Each tooth at the rear of a twelve-tooth motor core needs a part that insulates its coil's end and presents the coil's two wire ends to a circuit board, ready for machine soldering. Take x outward along the tooth from the shaft's axis and z from the core's end: the tooth is 4.4 mm wide from x 17.9 to 24.6, the last 2.45 mm of its slots are 0.8 mm wider per side and run straight into the 34 mm bore, with no shoes on the tooth, a 0.2 mm film lines the slots to 0.3 mm short of the core's end, a 1.2 mm dimple stands 0.2 mm high on that end at (22, 0), and the coil of 0.56 mm wire builds up to z 4.4; the board's underside lies at z 4.8, it is 1.2 mm thick, and it has 1.1 mm holes at (25.6, ±3) for bought pins of 0.8 x 5.5 mm and a 1.4 mm hole at (25.4, 0). At 125 °C and 325 V, 1.2 million a year are needed.

The pins have to meet board holes with 0.3 mm of play, so the part is moulded round them in glass-filled, flame-retardant PBT, which also stands the heat.

Each pin is held for 2 mm in a 2.2 mm boss that ends at z 3.2. The outer wall is notched down to that height, so the wire leaves straight from the coil. Two wraps of 0.56 mm wire end at z 4.3, below the board.

A small seat carries the board at z 4.8. A 1.2 mm peg on it rises to z 7.1, 0.4 mm above the pins. The twelve pegs enter the board first and guide twenty-four pins into their holes round the core.

The coil lies on a 0.9 mm bed with rounded edges, between walls 3 and 4.4 mm high. Skirts 0.8 mm thick reach 2.35 mm into the widened slots and leave the winding its full room.

CAD program (CadQuery, mm):

```python
"""Terminal insulator. The rear insulator, moulded round its pins: the wire leaves through two notches, and is wrapped round the pin in each."""

import math
import cadquery as cq

TEETH = 12
SHEET = 0.35
END_SHEETS = 7
BORE = 34
TOOTH_W = 4.4
SHOE_BACK = 17.9
YOKE_IN = 24.6
SLOT_R = 0.4
DIMPLE_AT, DIMPLE_D, DIMPLE_H = 22, 1.2, 0.2
LINER_T = 0.2
SKIRT_T, SKIRT_H, WALL_GAP, INSULATOR_GAP = 0.8, END_SHEETS * SHEET - 0.1, 0.6, 0.1  # each liner laps the skirts by 2
BED_H, BED_R, INNER_WALL_H, OUTER_WALL_H, OUTER_WALL_R = 0.9, 0.8, 3, 4.4, 26.2
TERMINAL_OUT, TERMINAL_SIDE, TERMINAL_D, TERMINAL_L, TERMINAL_FLOOR, TERMINAL_BOSS, TERMINAL_BOSS_H = 25.6, 3, 0.8, 5.5, 1.2, 2.2, 3.2
BOARD_SEAT, PEG_AT, PEG_D, PEG_H = (1.5, 3, 4.8), 25.4, 1.2, 2.3
COIL_IN, COIL_OUT, COIL_CORE = SHOE_BACK + LINER_T, YOKE_IN - LINER_T, TOOTH_W / 2 + LINER_T
RESIN_DRAFT = 0.55

TOOTH_TERMINALS = [(TERMINAL_OUT, side * TERMINAL_SIDE) for side in (-1, 1)]  # start, finish


def slot_edge(u, gap):
    """How far from a tooth's middle something reaches, at u from the axis, that keeps gap from the slot's middle."""
    half = math.pi / TEETH
    return u * math.tan(half) - gap / math.cos(half)


def wall_outline(u, r, gap):
    """A wall between a flat at u from the axis and an arc of radius r, that keeps gap from the slots' middles."""
    angle = math.pi / TEETH - math.asin(gap / r)
    x, y = r * math.cos(angle), r * math.sin(angle)
    side = slot_edge(u, gap)
    return (
        cq.Workplane("XY")
        .moveTo(u, -side)
        .lineTo(x, -y)
        .threePointArc((r, 0), (x, y))
        .lineTo(u, side)
        .close()
    )


def skirts():
    """What an end lamination lacks on each side of its tooth."""
    mouth, flank = BORE / 2 - 2, TOOTH_W / 2
    inside, back = flank - SKIRT_T, YOKE_IN + SKIRT_T
    return (
        cq.Workplane("XY")
        .polyline([
            (mouth, inside),
            (back, inside),
            (back, slot_edge(back, INSULATOR_GAP)),
            (YOKE_IN, slot_edge(YOKE_IN, INSULATOR_GAP)),
            (YOKE_IN, flank),
            (SHOE_BACK, flank),
            (SHOE_BACK, slot_edge(SHOE_BACK, WALL_GAP)),
            (mouth, slot_edge(mouth, WALL_GAP)),
        ])
        .close()
        .extrude(-SKIRT_H)
        .edges("|Z")
        .edges(cq.selectors.BoxSelector(
            (SHOE_BACK - 0.1, inside - 0.1, -SKIRT_H), (back + 0.1, flank + 0.1, 0)
        ))
        .fillet(SLOT_R)
        .cut(cq.Workplane("XY").circle(BORE / 2).extrude(-SKIRT_H))
        .mirror("XZ", union=True)
    )


def tooth_insulator():
    """A bed and two walls for a coil's end, and a skirt that reaches into the slot on each side, behind the liner."""
    bed = (
        cq.Workplane("XY", origin=(COIL_IN, 0, 0))
        .box(YOKE_IN - COIL_IN, 2 * COIL_CORE, BED_H, centered=(False, True, False))
        .edges("|X and >Z")
        .fillet(BED_R)
    )
    dimple = cq.Workplane("XY").center(DIMPLE_AT, 0).circle(DIMPLE_D / 2 + 0.1).extrude(DIMPLE_H + 0.05)
    return (
        bed
        .union(wall_outline(COIL_IN, BORE / 2, WALL_GAP).extrude(INNER_WALL_H))
        .union(wall_outline(COIL_OUT, OUTER_WALL_R, INSULATOR_GAP).extrude(OUTER_WALL_H, taper=RESIN_DRAFT))
        .union(skirts())
        .cut(dimple)
    )


def board_seat():
    """What the wiring board lies on, and the peg that enters it before the pins do."""
    peg = (
        cq.Workplane("XY", origin=(PEG_AT, 0, BOARD_SEAT[2]))
        .circle(PEG_D / 2)
        .extrude(PEG_H)
        .faces(">Z")
        .edges()
        .chamfer(0.3)
    )
    return (
        cq.Workplane("XY", origin=(PEG_AT - 0.1, 0, OUTER_WALL_H))
        .box(*BOARD_SEAT[:2], BOARD_SEAT[2] - OUTER_WALL_H, centered=(True, True, False))
        .union(peg)
    )


def terminal_pins():
    """A coil's two pins, in the insulator's own frame."""
    return (
        cq.Workplane("XY", origin=(0, 0, TERMINAL_FLOOR))
        .pushPoints(TOOTH_TERMINALS)
        .circle(TERMINAL_D / 2)
        .extrude(TERMINAL_L)
        .edges("%CIRCLE")
        .chamfer(TERMINAL_D / 4)
    )


notches = (
    cq.Workplane("XY", origin=(0, 0, TERMINAL_BOSS_H))
    .pushPoints(TOOTH_TERMINALS)
    .box(2 * TERMINAL_BOSS, TERMINAL_BOSS + 0.2, OUTER_WALL_H, centered=(True, True, False))
)
boss = cq.Solid.makeCone(TERMINAL_BOSS / 2, TERMINAL_BOSS / 2 - 0.04, TERMINAL_BOSS_H)
bosses = cq.Workplane("XY").pushPoints(TOOTH_TERMINALS).eachpoint(lambda loc: boss.moved(loc), True)

result = (
    tooth_insulator()
    .union(board_seat())
    .cut(notches)
    .union(bosses)
    .cut(terminal_pins())
)
```
